This piece bolts a servo motor to its machine and carries the front bearing, which loads it with 868 N across and up to 336 N forward, at 110 °C. From the mounting face, the machine offers a bore for a 95 j6 spigot and M8 bolts on a 115 mm circle, on the diagonals of a 100 mm square; a driven hub up to 75 mm across ends in the plane of that face; a 35 x 7 mm shaft seal, fitted from the front, runs on a 25 mm track; the steel bearing, 47 mm outside, lies from 13 to 27 mm; and the housing, with a 91 mm bore and M4 threads at radius 51.5 mm, 15 degrees anticlockwise of the diagonals as seen from behind, begins at 10 mm. Winding leaves a 54 mm circle free beyond 25 mm, the rotor starts at 31.6 mm, coolant must stay out, and 1,000 are made yearly.

Nearly every working face is round and shares one axis, so the flange is turned from sawn square aluminium bar and then drilled.

The spigot is 3 mm high. Inside it a 79 mm recess goes 1.5 mm behind the mounting face, so a driven hub can't rub. The seal's seat opens into this recess, and a worn seal comes out forwards.

The bearing sits in a 53 mm hub that ends at 31 mm, inside the winding and 0.6 mm short of the rotor. When hot, the aluminium seat grows about 0.05 mm more than the steel ring. A light press fit would be lost, so the 46.99 mm seat takes retaining compound, and a circlip groove backs the bearing up.

The M4 heads seat 5 mm below the mounting face; their counterbores nick the spigot's edge by 0.75 mm. A groove in the rear spigot holds an O-ring.

The part in build123d (millimetres):

```python
"""Flange."""

from build123d import *

FRAME = 100
LEAD_IN, EDGE = 0.5, 0.3
TIE_R = 51.5                        # circle of all body screws
TIE_ANGLE = 60
M4_CLEAR = 4.5
SPIGOT_PLAY = 0.06                  # H8/g7 at the three body joints
SPIGOT_L = 6
GROOVE_W = 2
GROOVE_DEPTH = 1.15
FLANGE_T, FLANGE_D = 10, 135
PILOT_D, PILOT_H = 95, 3
RECESS_D, RECESS_Z = 79, 1.5                  # the floor lies behind the shaft's shoulder, clear of any hub
BOLT_R, BOLT_D = 57.5, 9
SINK_D, SINK_DEPTH = 9.5, 5
SEAL_D, SEAL_W, SEAL_Z = 35, 7, 4.5           # DIN 3760 AS 25 x 35 x 7
WEB_D, WEB_T = 31, 1
BEARING_RELIEF_D = 41
FRONT_BEARING = (20, 47, 14, 28.6)            # 6204-2RZ C3 with non-contact FKM seals and polyurea grease for 150 C: bore, outside, width, inner ring
FRONT_BEARING_Z = 13
FIXED_SEAT_D = FRONT_BEARING[1] - 0.01        # M6, with retaining compound
BORE_GROOVE_W = 1.85
BORE_GROOVE_D = 49.5
FRONT_HUB_D, FRONT_HUB_Z = 53, 31
FRONT_SHOULDER_Z = FRONT_BEARING_Z + FRONT_BEARING[2]
FRONT_SEAT_D = 91


def outline(points, plane=Plane.XZ):
    """A closed section; on Plane.XZ its points are (radius, z)."""
    with BuildSketch(plane) as section:
        with BuildLine():
            Polyline(*points, close=True)
        make_face()
    return section.sketch


def band(inner, outer, z0, z1):
    return outline([(inner / 2, z0), (outer / 2, z0), (outer / 2, z1), (inner / 2, z1)])


def frame_section(corner_d, z=0):
    """The square of the frame, its corners turned to corner_d."""
    with BuildSketch(Plane.XY.offset(z)) as section:
        Rectangle(FRAME, FRAME)
        Circle(corner_d / 2, mode=Mode.INTERSECT)
    return section.sketch


def o_ring_groove(seat_d, middle):
    return band(seat_d - 2 * GROOVE_DEPTH, seat_d + 1, middle - GROOVE_W / 2, middle + GROOVE_W / 2)


c, spigot, hub, seat = LEAD_IN, (FRONT_SEAT_D - SPIGOT_PLAY) / 2, FRONT_HUB_D / 2, FIXED_SEAT_D / 2
step, web = FLANGE_T + SPIGOT_L, SEAL_Z + SEAL_W
with BuildPart() as flange:
    extrude(frame_section(FLANGE_D), FLANGE_T)
    chamfer(flange.faces().filter_by(Plane.XY).edges(), EDGE)
    revolve(outline([(RECESS_D / 2, 0), (RECESS_D / 2, c - PILOT_H), (RECESS_D / 2 + c, -PILOT_H), (PILOT_D / 2 - c, -PILOT_H),
                     (PILOT_D / 2, c - PILOT_H), (PILOT_D / 2, 0)]), Axis.Z)
    # housing spigot and bearing hub
    revolve(outline([(0, FLANGE_T), (spigot, FLANGE_T), (spigot, step - c), (spigot - c, step), (hub + 1, step), (hub, step + 1),
                     (hub, FRONT_HUB_Z - c), (hub - c, FRONT_HUB_Z), (0, FRONT_HUB_Z)]), Axis.Z)
    revolve(o_ring_groove(FRONT_SEAT_D, FLANGE_T + SPIGOT_L / 2), Axis.Z, mode=Mode.SUBTRACT)
    # recess, and seats of the lip seal and the fixed bearing
    revolve(outline([(0, 0), (RECESS_D / 2, 0), (RECESS_D / 2, RECESS_Z), (SEAL_D / 2 + c, RECESS_Z), (SEAL_D / 2, RECESS_Z + c),
                     (SEAL_D / 2, web), (WEB_D / 2, web), (WEB_D / 2, web + WEB_T),
                     (BEARING_RELIEF_D / 2, web + WEB_T), (BEARING_RELIEF_D / 2, FRONT_BEARING_Z), (seat, FRONT_BEARING_Z),
                     (seat, FRONT_HUB_Z - c), (seat + c, FRONT_HUB_Z), (0, FRONT_HUB_Z)]), Axis.Z, mode=Mode.SUBTRACT)
    revolve(band(2 * seat - 1, BORE_GROOVE_D, FRONT_SHOULDER_Z, FRONT_SHOULDER_Z + BORE_GROOVE_W), Axis.Z, mode=Mode.SUBTRACT)
    with PolarLocations(BOLT_R, 4, 45):
        Hole(BOLT_D / 2)
    with Locations(Plane.XY.offset(-PILOT_H).reverse()):
        with PolarLocations(TIE_R, 4, -TIE_ANGLE):
            CounterBoreHole(M4_CLEAR / 2, SINK_D / 2, PILOT_H + SINK_DEPTH)

result = flange.part
```
